- Carries a worm wheel and hands its torque to the next gear of a small reducer.
- Turns on a fixed pin, 2.97 mm, between two posts: faces at z = 0 (the datum) and z = 8.95.
- Worm wheel: bore 6 mm, 3.6 wide, pressed on from the z = 0 end; its mid-plane must run at z = 1.95.
- Next gear: 30 teeth, module 0.5, 20°, profile shift -0.3, axis 11.25 mm away, teeth z 5.6 to 8.1. The ratio is 2:1.
- Up to 300 rpm, reversing; 0.1 N m in a jam.
- Grease for life, 100,000 pieces a year.

For 2:1 into 30 teeth this needs 15, with a +0.3 shift that avoids undercut and keeps the 11.25 mm centres. The root is then 6.55 mm across. The worm wheel's seat is 6.03 mm, below the root, so the hob runs out over it freely and the ends of the teeth form a shoulder that sets the wheel's height.

The seat is 3.6 mm long, as wide as the wheel, and is knurled to carry the torque at 0.03 mm interference. A chamfer at its end starts the press. The teeth run on for 5.05 mm, well past the mating gear on both sides, and the total of 8.65 mm leaves 0.15 mm at each post.

I turn it from C45, with knurl and bore in one chucking, then hob and harden it. The 3 mm bore is ground last, because it runs directly on the pin.

The part in CadQuery (millimetres):

```python
"""Wheel pinion. Here z = 0 is its end at the worm wheel, 0.15 above the brief's datum, the post's face."""

from math import acos, cos, degrees, pi, radians, sin, tan
import cadquery as cq

MOTOR_Z = -10.5
PRESSURE_ANGLE = 20
BACKLASH = 0.03
FINE = 0.5
PINION_TEETH = 15
SHIFT = 0.3
PIN_BORE = 3
LEAD_IN = 0.3
END_PLAY = 0.15
COVER_POST_H = 3.5
WHEEL_W, WHEEL_BORE, WHEEL_FIT = 3.6, 6, 0.03
GEARS_Z = MOTOR_Z - WHEEL_W / 2
WHEEL_PINION_L = -COVER_POST_H - END_PLAY - GEARS_Z


def polar(radius, angle):
    return radius * cos(radians(angle)), radius * sin(radians(angle))


def tip_diameter(module, teeth, shift=0):
    return module * (teeth + 2 + 2 * shift)


def gear_outline(workplane, module, teeth, shift=0):
    """Involute teeth with rounded roots; the first tooth lies on +x."""
    alpha, pitch_r = radians(PRESSURE_ANGLE), module * teeth / 2
    base_r, tip_r = pitch_r * cos(alpha), tip_diameter(module, teeth, shift) / 2
    root_r = tip_r - 2.25 * module
    thickness = module * (pi / 2 + 2 * shift * tan(alpha)) - BACKLASH

    def half_tooth(r):
        pressure = acos(min(1, base_r / r))
        return degrees(thickness / (2 * pitch_r) + tan(alpha) - alpha - tan(pressure) + pressure)

    radii = [root_r + module * height for height in (0.25, 0.6, 1, 1.6, 2.25)]
    outline = workplane.moveTo(*polar(radii[0], -half_tooth(radii[0])))
    for n in range(teeth):
        at, step = 360 * n / teeth, 360 / teeth
        rising = [polar(r, at - half_tooth(r)) for r in radii]
        falling = [polar(r, at + half_tooth(r)) for r in reversed(radii)]
        outline = (
            outline.spline(rising[1:], includeCurrent=True)
            .threePointArc(polar(tip_r, at), falling[0])
            .spline(falling[1:], includeCurrent=True)
            .threePointArc(polar(root_r, at + step / 2), polar(radii[0], at + step - half_tooth(radii[0])))
        )
    return outline.close()


teeth = gear_outline(
    cq.Workplane("XY", origin=(0, 0, WHEEL_W)), FINE, PINION_TEETH, SHIFT
).extrude(WHEEL_PINION_L - WHEEL_W)

result = (
    cq.Workplane("XY")
    .circle((WHEEL_BORE + WHEEL_FIT) / 2)  # knurled for the worm wheel
    .extrude(WHEEL_W)
    .faces("<Z")
    .edges()
    .chamfer(LEAD_IN)
    .union(teeth)
    .faces("<Z")
    .workplane(origin=(0, 0, 0))
    .hole(PIN_BORE)
)
```
